One gear shaft carries the drive of a robot's last axis across its tilting joint. Datum is the point where its axis meets the mating gear's at 90°; z runs along the shaft.

- Mating gear: straight mitre, module 4, 18 teeth, face 13 mm, ratio 1:1. The gear room is 82 mm wide from z = 30 to 57 and narrows before that.
- Bearing 6907 (35 × 55 × 10) at z = 58 to 68, which takes the thrust.
- A hollow reducer with a 38 mm bore from z = 70 to 178.
- A driving wheel at z = 179 to 200, bore 30 mm, with a key 6 × 6 × 20.
- Bearing 6004 (20 × 42 × 12) at z = 206 to 218, free to float.

Peak torque is 42 N m, at up to 1,160 rpm, in grease. 50 a year.

Gear and shaft are one piece, because the 38 mm bore leaves only 1.5 mm around a 35 mm shaft and no room for a joint. It is turned from 16MnCr5. The teeth are then cut and case-hardened, and the seats are ground.

At the middle of the teeth, 42 N m makes 1,340 N. With a form factor of 0.34 that bends them with about 87 MPa, which is modest for this steel.

A 42 mm shoulder at z = 58 and a circlip at z = 68 hold the first bearing, so thrust goes in there. The shaft steps down to 30 mm at z = 179. The wheel sits against that step and is held by a second circlip at z = 200. Its key bears about 80 MPa. The 20 mm tail ends flush with the floating bearing. The diameters fall towards the tail, so everything slides on from that end.

The model, in build123d:

```python
"""Pivot mitre gear."""

from collections import namedtuple
from functools import cache
from math import acos, cos, pi, radians, sin, sqrt, tan
from build123d import *

X = Vector(1, 0, 0)
Z = Vector(0, 0, 1)
WORLD = Location()
ADD = Mode.ADD
CUT = Mode.SUBTRACT
Round = namedtuple("Round", "outer inner grooves", defaults=((), ()))  # (diameter, z) outlines; circlip grooves (shaft, z)
Mitre = namedtuple("Mitre", "module teeth face")
Key = namedtuple("Key", "w h length depth")
Ring = namedtuple("Ring", "bore d w")
CIRCLIP = {15: (14.3, 1, 2.2, 3.6, 3.4, 1.7, 3.3, 0.7), 20: (19, 1.2, 2.6, 4, 4, 2, 3.6, 1.3), 30: (28.6, 1.5, 3.5, 5, 4, 2, 4.2, 3.2), 35: (33, 1.5, 3.9, 5.6, 5, 2.5, 5, 4.1),
           40: (37.5, 1.75, 4.4, 6, 5, 2.5, 5.6, 6), 50: (47, 2, 5.1, 6.9, 5, 2.5, 6.3, 9.8), 65: (62, 2.5, 6.3, 7.8, 6, 3, 7, 18)}
LEAD_IN = 0.5
SEAT = 0.012
BACKLASH = 0.12
PRESSURE_ANGLE = 20


def steps(z, *parts, inside=False, tips=0):
    """The outline of a stepped shaft or bore from z on, through (diameter, end), with its edges chamfered, but for a gear's tips."""
    out, way = [], 1 if inside else -1
    for k, (d, end) in enumerate(parts):
        first, last = (d > 12 and d != tips and (not 0 <= j < len(parts) or way * (parts[j][0] - d) > 2 * LEAD_IN) for j in (k - 1, k + 1))
        out += [(d + way * 2 * LEAD_IN, z), (d, z + LEAD_IN)] if first else [(d, z)]
        out += [(d, end - LEAD_IN), (d + way * 2 * LEAD_IN, end)] if last else [(d, end)]
        z = end
    return tuple(out)


def oblong(u0, u1, v0, v1, r=0):
    return [(u0, v0, r), (u1, v0, r), (u1, v1, r), (u0, v1, r)]


def mitre_head(gear, back):
    """The turned head of a mitre gear whose cone's tip is the origin: toe, tips, heel and back."""
    cone = gear.module * gear.teeth / sqrt(2)
    toe = 1 - gear.face / cone
    def spot(share, high):
        return round(share * (cone + high * gear.module) * sqrt(2), 2), round(share * (cone - high * gear.module) / sqrt(2), 2)
    return spot(toe, 1), spot(1, 1), (round(2 * (cone * sqrt(2) - back), 2), back)


LONG_KEY_6 = Key(6, 6, 20, 3.5)
B6004 = Ring(20, 42, 12)
BIG_MITRE = Mitre(4, 18, 13)
J6_HUB = (179, 200)
QUILL_Z = (58, 125)
MITRE_FRONT = 30
PIVOT_TAIL = 206
BIG_HEAD, BIG_DISH = (*mitre_head(BIG_MITRE, 43), (42, 43)), ((56, mitre_head(BIG_MITRE, 43)[0][1]), (46, MITRE_FRONT))
PIVOT_MITRE = Round(BIG_HEAD + steps(43, (42, QUILL_Z[0]), (35 + SEAT, 69), (35 - SEAT, J6_HUB[0]), (30 - SEAT, PIVOT_TAIL), (20 + SEAT, PIVOT_TAIL + B6004.w))[2:],
                    BIG_DISH + ((0, MITRE_FRONT), (0, PIVOT_TAIL + B6004.w)), ((35, 68), (30, J6_HUB[1])))
PIVOT_KEY = sum(J6_HUB) / 2


def corners(points):
    """Each corner (u, v, radius) of an outline: its point, or the start, middle and end of its arc."""
    out = []
    for a, b, c in zip([points[-1], *points], points, [*points[1:], points[0]]):
        here, r = Vector(*b[:2]), b[2] if len(b) > 2 else 0
        if not r:
            out.append([here])
            continue
        back, on = (Vector(*a[:2]) - here).normalized(), (Vector(*c[:2]) - here).normalized()
        half = acos(back.dot(on)) / 2
        out.append([here + back * (r / tan(half)), here + (back + on).normalized() * (r / sin(half) - r), here + on * (r / tan(half))])
    return out


def figure(points):
    """The sketch of an outline."""
    turns = corners(list(points))
    with BuildSketch() as sketch:
        with BuildLine():
            for turn, following in zip(turns, turns[1:] + turns[:1]):
                if len(turn) == 3:
                    ThreePointArc(*turn)
                if (following[0] - turn[-1]).length > 1e-6:
                    Line(turn[-1], following[0])
        make_face()
    return sketch.sketch


def spun(points):
    """An outline in (diameter, z), revolved about z."""
    with BuildPart() as part:
        revolve(Plane.XZ * figure([(p[0] / 2, *p[1:]) for p in points]), Axis.Z)
    return part.part


def revolved(points, place=WORLD, mode=ADD):
    add(place * spun(points), mode=mode)


def turned(shape):
    inner = shape.inner or ((0, shape.outer[0][1]), (0, shape.outer[-1][1]))
    revolved([*shape.outer, *reversed(inner)])
    for shaft, z in shape.grooves:
        root, wide, *_ = CIRCLIP[shaft]
        revolved(oblong(root, shaft + 1, z, z + wide + 0.1), mode=CUT)


def keyseat(key, shaft, z):
    with BuildSketch(Plane((shaft / 2 - key.depth, 0, z), Z, X)) as slot:
        SlotOverall(key.length, key.w)
    extrude(slot.sketch, key.h, mode=CUT)


def half_gap(module, teeth, r):
    """Half the angle of the gap between two involute teeth, at radius r."""
    pitch, angle = module * teeth / 2, radians(PRESSURE_ANGLE)
    roll = acos(min(1, pitch * cos(angle) / r))
    return pi / 2 / teeth + BACKLASH / 2 / pitch + (tan(roll) - roll) - (tan(angle) - angle)


def mitre_gap(gear):
    """One gap of a straight mitre gear on its back cone, about the x axis: flank, round root and flank, three points each."""
    cone, teeth = gear.module * gear.teeth / sqrt(2), gear.teeth * sqrt(2)
    def spot(high, side):
        r = cone + high * gear.module
        angle = side * half_gap(gear.module, teeth, r)
        up = r * cos(angle) - cone
        return Vector((cone + up) / sqrt(2), r * sin(angle), (cone - up) / sqrt(2))
    return [[spot(1.25, -1), spot(0.2, -1), spot(-0.8, -1)], [spot(-0.8, -1), spot(-1.3, 0), spot(-0.8, 1)], [spot(-0.8, 1), spot(0.2, 1), spot(1.25, 1)]]


def mitre_teeth(gear):
    arcs, sections = mitre_gap(gear), []
    for share in (0.5, 1.1):
        left, right = arcs[0][0] * share, arcs[2][2] * share
        over = (left + right) / 2 + Vector(1, 0, -1) * share
        sections.append(Wire([*(Edge.make_three_point_arc(*(p * share for p in arc)) for arc in arcs), Edge.make_line(right, over), Edge.make_line(over, left)]))
    cutter = Solid.make_loft(sections, ruled=True)
    add([Rot(0, 0, 360 * (k + 0.5) / gear.teeth) * cutter for k in range(gear.teeth)], mode=CUT)


@cache
def make_mitre(shape, gear, key, shaft, z):
    with BuildPart() as part:
        turned(shape)
        keyseat(key, shaft, z)
        mitre_teeth(gear)
    return part.part


result = make_mitre(PIVOT_MITRE, BIG_MITRE, LONG_KEY_6, 30, PIVOT_KEY)
```
